- Job: end the turning of a robot's waist, yet let it pass 180° each way by swinging aside first.
- Datum: the pivot, an M12 screw that lies radially, 296 mm from the waist's axis.
- It hangs in a pocket of the turning frame, 44 mm wide radially and 75 mm along the swing, cored and left as cast. The pocket reaches from 44.5 mm below the pivot to 64 mm above it.
- A fixed lug on the base, about 40 mm wide, has its top 152 mm below the pivot. Other parts of the base begin 226 mm below it.
- It must return to the vertical unaided, and stop after 20° of swing to either side.
- Load at the stop: 44 kN, sideways, at the lug's top edge. The M12 screw must not carry it. This is the motor's peak torque alone; the waist also turns at up to 110°/s, with 175 kg as far out as 3.24 m.
- Painted surroundings, welding dust. 1,000 a year.

A plain round bar can take the 44 kN, and a wide cross hole keeps that load off the screw. The bar is 40 mm across and 263.5 mm long, faced, chamfered and cross-drilled 15 mm. Hanging by the top of that hole, it reaches 207.5 mm below the pivot and 56 mm above, so its own weight brings it back. It overlaps the lug by 55.5 mm and leaves 18.5 mm below its tip.

The diameter sets the swing. At the pocket's lower edge, 44.5 × tan 20° + 20 / cos 20° = 37.5 mm, which is half the pocket; hanging 1.5 mm low adds about 0.3°. There the pin bears on both walls. A cored pocket may sit 1 mm to one side of the screw, and a 12.5 mm hole would have only 0.25 mm of play each way, so the screw could take the load first. The 15 mm hole has 1.5 mm, which lets the pin shift until both walls hold it, and spares the screw.

Leaning, it takes 44 / cos 20° = 47 kN. Over some 100 mm along the pin, on a section modulus of 6,280 mm³, that is about 750 MPa. In its usual temper, 42CrMo4 of this thickness is sure to bear just that and no more. So it is 42CrMo4, hardened and tempered to 38 to 42 HRC, where it yields at some 1,000 MPa and leaves a third in hand. The cross hole lies along the neutral plane of the bending and costs little strength.

Running into the stop at full speed is worse. The payload alone then brings ½ × 175 × (3.24 × 1.92)² = 3,400 J, while at 47 kN the pin has sprung some 1.3 mm and taken up only 30 J. It will bend, and must be replaced after such a crash. Whether it holds the arm even once is open, and needs a crash test before the robot is sold.

The model, in FreeCAD:

```python
"""Stop pin."""

import FreeCAD as App
import Part
from FreeCAD import Vector

CHAMFER = 3
STOP_PIN = [
    (0, -206),
    (20 - CHAMFER, -206),
    (20, -206 + CHAMFER),
    (20, 57.5 - CHAMFER),
    (20 - CHAMFER, 57.5),
    (0, 57.5),
]

points = [Vector(r, 0, z) for r, z in STOP_PIN]
profile = Part.Face(Part.makePolygon(points + points[:1]))
piece = profile.revolve(Vector(0, 0, 0), Vector(0, 0, 1), 360)

# wide of its M12 screw, so that the cored pocket's walls take the load even if they lie 1 mm off
pivot = Part.makeCylinder(15 / 2, 42 + 1, Vector(20 + 1, 0, 0), Vector(-1, 0, 0))

result = piece.cut(pivot)
Part.show(result)
```
